This lever of a pair of hand pruning shears holds the branch while a blade slides past. Its rear end is the core of a grip. Datum: pivot axis on the shear face; x toward the grips, y toward its own grip, z away from the blade.

- Pivot: M6 bolt screwed in, locked by a nut at z = 4.5.
- Blade edge when shut: arc R44.6 about (-30.5, 32), ending near x = -67. The edges must bear lightly.
- Closing stop: blade heel lands at y = 11, 14 mm from the pivot, with 2.06 kN.
- Opening stop at 30°: a flat 6.4 mm off the pivot axis.
- Spring: 8.1 mm inside, 10.5 outside, axis x = 28, end at y = 15.3.
- Latch: 1.4 mm wire entering from the rear, centred at (40.5, 7.5), pull 35 N. A squeeze frees 1 mm.
- Grip: 13.5 x 16.2 mm outside, from (47, 14.7), 5° outward, 74.5 mm straight, then bent 38° inward. Hand: 300 N at x = 96.
- Outdoors; 100,000 a year.

Jaw, spring peg, catch and grip core have to be one stiff piece, so I drop forge it in C45 with the parting in the shear plane and 6° of draft. It is hardened to 46 HRC, tough enough for a tapped hole, then ground and plated.

The tang is 7.8 x 10.5 mm: 300 N x 49 mm / 63 mm³ is about 235 MPa where it starts.

The counter-edge is milled square, with its floor at y = -9.5. The shut blade reaches y = -12.6, so they overlap by 3.1 mm there. From x = -12 the shear face leans 0.06° toward the blade, 0.06 mm at the tip, to make the edges bear.

A 2.5 mm high milled step takes the closing load over about 5 mm of length, at 165 MPa. A low boss on the back stops the opening.

The spring sits on an 11 mm seat round a 7.8 mm peg. The catch is a 2.8 mm lug with a notch open to the rear. Its nib stands 0.55 mm above the wire's seat, about half of the 1 mm that a squeeze frees.

The part in CadQuery (millimetres):

```python
"""Hook lever."""

import math
import cadquery as cq

PLATE, DRAFT = 4.5, 6
STOCK, GRIND_STOCK = 1, 0.15  # what the dies and then the mill leave on the flat faces
STEP_X, STEP_Y, STEP_HIGH, RAMP = 6.4, 11, 2.5, 30  # the step from the shear face up to the full shoulder
CREASE_TURN, CREASE_AT, CREASE_R = 32, 17, 4  # where the outer face runs out into the shoulder
LAND = [((-72, 20), (-22, STEP_Y)), ((-72, STEP_X), (STEP_Y - 1, 16))]  # x and y bounds of the shear face
FACE = ((-72, 25), (-45, CREASE_AT))  # and of the outer face, turned with the crease
TANG_X, TANG_Y, TANG_SPLAY, TANG_STRAIGHT = 47, 14.7, 5, 74.5
TANG_BEND_R, TANG_BEND, TANG_TAIL = 9, 38, 5.5
TANG_SECTION = (7.8, 10.5, 0.62, 0.62)
SHOULDER = [(7, 3, 50, 9, 7, 0.8, 0.9), (11.2, 8, 54, 13.6, 10, 0.85, 0.9), (15.1, 14.1, 60, 11.4, 11.5, 0.85, 1),
            (18, 19.8, 52, 9, 12, 0.8, 1), (22.7, 23.4, 18, 8.5, 12, 0.8, 1), (29, 23.4, -15, 8.5, 12, 0.8, 1),
            (34.8, 20.2, -35, 8.3, 12, 0.8, 1), (40.5, 16.4, -26, 8.2, 11.5, 0.8, 0.95), (43.8, 15.1, -12, 8.1, 11, 0.72, 0.8),
            (TANG_X, TANG_Y, TANG_SPLAY, *TANG_SECTION)]
SPRING_X, SEAT_Y = 28, 15.3
SEAT_D, SEAT_DEEP, SEAT_FALL = 11, 6, 0.3  # a round seat under the whole end coil, falling outward for draft
PEG_D, PEG_TIP_D, PEG_L = 7.8, 5, 5  # its root centres the end coil
WEB_Y, WEB_ROOT, WEB_W, WEB_T = 16.2, 22, 19, 4.4  # fills the shoulder's bow on both sides of the seat
HOOK = [(-69.7, 2.4, 2.4, -49.5), (3, -9.4, 6), (13.2, -11.5, 2.6), (17.8, -4.8, 2.6), (19.2, 11.5, 2.6), (10.6, 15.8, 2.6),
        (6, 11.2, 8), (-2, 9.2, 15), (-10.6, 10.1, 2.6), (-17.8, -8.5, 21), (-47.9, -8.5, 37), (-66, 6.8, 2.4)]
THROAT = [(-8.1, 14, 0), (-17.1, -9.5, 22), (-48.3, -9.5, 38), (-69.9, 10, 0)]
FACET_AT, FACET_R, FACET_Z, FACET = (-28.2, 13), 17.3, 3, 25
SET_X, SET = -12, 0.06  # from here the hook's shear face leans this angle toward the blade, so that the edges bear
HOOK_ROUND = 2
HEEL_X, HEEL_Y = (7.5, 16), -10.3  # the hook's heel is milled clear of the blade lever's step
HOOK_TAPER = ((-43, -11.5), 148, 4)  # where the outer face starts to fall, its heading and its angle
BOSS_AT, BOSS_W, BOSS_H, BOSS_ROOT, BOSS_STOCK, BOSS_R = -11.2, 4.4, 2.2, 1, 0.7, 1.5
THREAD_D = 6
THREAD_MOUTH = 7
RIVET_X = 40.5
RIVET_Y = 6
LUG_T = 2.8
CATCH_X, CATCH_Y, CATCH_W, CATCH_ROOT = 39, 4, 8, 18
NOTCH_R, NOTCH_TOP, NIB, NIB_SLOPE = 1, 10.5, 0.55, 25  # the nib stands above the wire's seat: only a squeeze frees it
LATCH_WIRE, LATCH_L = 1.4, 13.5  # the length runs from the rivet to the loop's end
LEAD_L = 10
OPENING = 30
TANG = cq.Location((TANG_X, TANG_Y, 0), (0, 0, 1), TANG_SPLAY)
BOSS_TURN = 90 - OPENING


def outline(rows):
    """A face from rows of corners, each rounded by its own radius."""
    path = cq.Workplane().moveTo(*rows[0][:2])
    for row, after in zip(rows, rows[1:] + rows[:1]):
        path = path.radiusArc(after[:2], row[3]) if len(row) > 3 else path.lineTo(*after[:2])
    face = cq.Face.makeFromWires(path.wire().val())
    for x, y, *radii in rows:
        if radii and radii[0]:
            corner = min(face.Vertices(), key=lambda v: (v.Center() - cq.Vector(x, y)).Length)
            face = face.fillet2D(radii[0], [corner])
    return face


def turned(profile):
    """A body of revolution about z from an outline of r, z."""
    face = outline(profile).moved(cq.Plane.named("XZ").location)
    return cq.Workplane(obj=cq.Solid.revolve(face, 360, cq.Vector(0, 0, 0), cq.Vector(0, 0, 1)))


def drafted(plan, height):
    """A round-cornered plan raised from the parting, or sunk if the height is negative, with draft on its walls."""
    lean = abs(height) * math.tan(math.radians(DRAFT))
    parting, rim = [], []
    for edge in plan.outerWire().Edges():
        foot = [edge.positionAt(t) for t in (0, 0.5, 1)]
        inward = [cq.Vector(0, 0, lean).cross(edge.tangentAt(t)) for t in (0, 0.5, 1)]
        if plan.distance(cq.Vertex.makeVertex(*(foot[1] + inward[1]).toTuple())) > lean / 2:
            foot, inward = foot[::-1], [v * -1 for v in inward[::-1]]
        head = [p + v + cq.Vector(0, 0, height) for p, v in zip(foot, inward)]
        for points, edges in ((foot, parting), (head, rim)):
            if edge.geomType() == "LINE":
                edges.append(cq.Edge.makeLine(points[0], points[2]))
            else:
                edges.append(cq.Edge.makeThreePointArc(*points))
    return cq.Solid.makeLoft([cq.Wire.assembleEdges(parting), cq.Wire.assembleEdges(rim)], True)


def block(x, y, z):
    """A box between three pairs of bounds."""
    return cq.Workplane(origin=(x[0], y[0], z[0])).box(x[1] - x[0], y[1] - y[0], z[1] - z[0], centered=False)


def across(point, heading):
    """The upright plane square to a heading; its x points to the left."""
    c, s = math.cos(math.radians(heading)), math.sin(math.radians(heading))
    return cq.Plane(cq.Vector(*point), cq.Vector(-s, c, 0), cq.Vector(c, s, 0))


def section(width, height, outside, inside):
    """A rounded section that leans in by the draft on both sides of the parting."""
    b = height / 2
    quarters = []
    for a, full in ((width / 2, outside), (-width / 2, inside)):
        lean = math.copysign(full * b * math.tan(math.radians(DRAFT)), a)
        quarters.append([(a, 0), (a - lean, full * b), (full * (a - lean), b), (0, b)])
    edges = [cq.Edge.makeBezier([cq.Vector(x, side * y) for x, y in quarter]) for side in (1, -1) for quarter in quarters]
    return cq.Face.makeFromWires(cq.Wire.combine(edges)[0]).clean()  # one smooth edge above the parting, one below


def handle():
    """Along x: the tang with its bent, round end."""
    shape = section(*TANG_SECTION)
    half = shape.cut(cq.Face.makePlane(40, 40, (-20, 0, 0))).Faces()[0]
    down = cq.Vector(0, 0, -1)
    turn = math.radians(TANG_BEND)
    knee = across((TANG_STRAIGHT, 0), 0)
    hub = cq.Vector(TANG_STRAIGHT, -TANG_BEND_R, 0)
    tail = across((TANG_STRAIGHT + TANG_BEND_R * math.sin(turn), TANG_BEND_R * (math.cos(turn) - 1)), -TANG_BEND)
    end = across((tail.origin + tail.zDir * TANG_TAIL).toTuple(), -TANG_BEND)
    planes = [across((0, 0), 0), across((LEAD_L, 0), 0), knee]
    straight = cq.Solid.makeLoft([shape.moved(plane.location).outerWire() for plane in planes], True)
    return (
        cq.Workplane(obj=straight)
        .union(cq.Workplane(obj=cq.Solid.revolve(shape.moved(knee.location), TANG_BEND, hub, hub + down)))
        .union(cq.Workplane(obj=cq.Solid.extrudeLinear(shape.moved(tail.location), tail.zDir * TANG_TAIL)))
        .union(cq.Workplane(obj=cq.Solid.revolve(half.moved(end.location), 180, end.origin, end.origin + down)))
    )


def prism(profile, x):
    """An outline of y, z, drawn out between two values of x."""
    face = outline(profile).moved(cq.Plane.named("YZ", (x[0], 0, 0)).location)
    return cq.Workplane(obj=cq.Solid.extrudeLinear(face, cq.Vector(x[1] - x[0], 0, 0)))


def lug(x, tip, root, width, corner, above, below):
    """A drafted pad that stands in from the shoulder, from y = root to y = tip."""
    left, right = x - width / 2, x + width / 2
    plan = outline([(left, tip, corner), (right, tip, corner), (right, root, corner), (left, root, corner)])
    return (
        cq.Workplane(obj=drafted(plan, above))
        .union(cq.Workplane(obj=drafted(plan, -below)))
        .faces("<Z or >Z").edges().fillet(0.8)
    )


def shank():
    """Shoulder, spring seat, peg and tang as forged, the same on both levers."""
    ramp = [(STEP_Y + (deep - STEP_HIGH) / math.tan(math.radians(RAMP)), -deep) for deep in (STOCK, 7)]
    seat = turned([(0, -SEAT_DEEP), (SEAT_D / 2, -SEAT_DEEP), (SEAT_D / 2, -SEAT_FALL, 0.5), (PEG_D / 2, 0),
                   (PEG_TIP_D / 2, PEG_L, 2.2), (0, PEG_L)])
    shoulder = cq.Solid.makeLoft([section(*sizes).moved(across((x, y), heading).location).outerWire()
                                  for x, y, heading, *sizes in SHOULDER])
    return (
        cq.Workplane(obj=shoulder)
        .cut(prism([(-5, -STOCK), *ramp, (-5, -7)], (0, SPRING_X)))  # down to the shear face
        .union(cq.Workplane(obj=handle().val().moved(TANG)))
        .union(lug(SPRING_X, WEB_Y, WEB_ROOT, WEB_W, 2.5, WEB_T / 2, WEB_T / 2))
        .union(seat.rotate((0, 0, 0), (1, 0, 0), 90).translate((SPRING_X, SEAT_Y, 0)))
    )


def jaw(rows, taper, edge_round):
    """Jaw and pivot plate as forged, with stock on both faces."""
    point, heading, fall = taper
    slant = cq.Location((*point, PLATE), (0, 0, 1), heading) * cq.Location((0, 0, 0), (0, 1, 0), fall)
    over = cq.Workplane().box(300, 300, 20, centered=(True, True, False)).val().moved(slant)
    body = cq.Workplane(obj=drafted(outline(rows), PLATE + STOCK)).cut(cq.Workplane(obj=over))
    flat, slope = body.faces().filter(lambda f: f.normalAt().z > 0.9).vals()
    rim = [edge for face, other in ((flat, slope), (slope, flat)) for edge in face.Edges()
           if not any(edge.isSame(e) for e in other.Edges())]
    return body.newObject(rim).fillet(edge_round).union(cq.Workplane(obj=drafted(outline(rows), -STOCK)))


def flats(lean=0):
    """What is milled and ground off a lever: the shear face up to the step, the outer face up to the crease."""
    (front, back), (low, high) = LAND[0]
    tip = (front - SET_X) * math.tan(math.radians(lean))
    shear = prism([(front, tip), (SET_X, 0), (back, 0), (back, -3), (front, -3)], (-high, -low))
    span, (near, far) = FACE
    milled = PLATE + GRIND_STOCK
    top = milled + CREASE_R
    outer = prism([(near, PLATE), (far, PLATE), (far, milled, 0, -CREASE_R), (far + CREASE_R, top), (near, top)], span)
    return [shear.rotate((0, 0, 0), (0, 0, 1), -90), block(*LAND[1], (-3, 0)),
            outer.rotate((0, 0, 0), (0, 0, 1), -CREASE_TURN)]


def facet():
    """The room over the facet at the heel of the counter-edge."""
    low, high = [(FACET_R + up / math.tan(math.radians(FACET)), FACET_Z + up) for up in (0, 3)]
    return turned([(0, low[1]), low, high, (0, high[1])]).translate((*FACET_AT, 0))


def stop_cut():
    """The cut that faces the boss."""
    start, end = BOSS_AT - BOSS_W, -STEP_Y + 2
    return (
        cq.Workplane()
        .center((start + end) / 2, -STEP_X - BOSS_R)
        .slot2D(end - start + 2 * BOSS_R, 2 * BOSS_R)
        .extrude(BOSS_H)
        .rotate((0, 0, 0), (0, 0, 1), BOSS_TURN)
    )


def notch_path():
    """The centre line of the catch's notch: up over the nib, down to the wire's seat, up the back and out."""
    x, y = RIVET_X, LATCH_L - RIVET_Y - LATCH_WIRE / 2 + NOTCH_R
    outside, top = CATCH_X + CATCH_W / 2 + 2 * NOTCH_R, NOTCH_TOP - NOTCH_R
    return [(outside, y), (x + NIB / math.tan(math.radians(NIB_SLOPE)), y + NIB), (x, y), (x, top), (outside, top)]


def hook_forging():
    boss = lug(BOSS_AT, -STEP_X - BOSS_STOCK, -BOSS_ROOT, BOSS_W, 1.2, BOSS_H, STOCK)
    return (
        jaw(HOOK, HOOK_TAPER, HOOK_ROUND)
        .union(boss.rotate((0, 0, 0), (0, 0, 1), BOSS_TURN))
        .union(shank())
        .union(lug(CATCH_X, CATCH_Y, CATCH_ROOT, CATCH_W, 3.9, LUG_T / 2, LUG_T / 2))
    )


part = hook_forging()
for milled_off in flats(SET):
    part = part.cut(milled_off)

throat = cq.Workplane(obj=outline(THROAT)).extrude(PLATE + STOCK, both=True)
notch = cq.Workplane().polyline(notch_path()[::-1]).close().offset2D(NOTCH_R).extrude(LUG_T / 2, both=True)

result = (
    part.cut(throat)
    .cut(facet())
    .cut(block(HEEL_X, (HEEL_Y - 2, HEEL_Y), (0, PLATE)))
    .cut(stop_cut())
    .copyWorkplane(cq.Workplane("YX"))
    .cskHole(THREAD_D, THREAD_MOUTH, 90)
    .cut(notch)
)
```
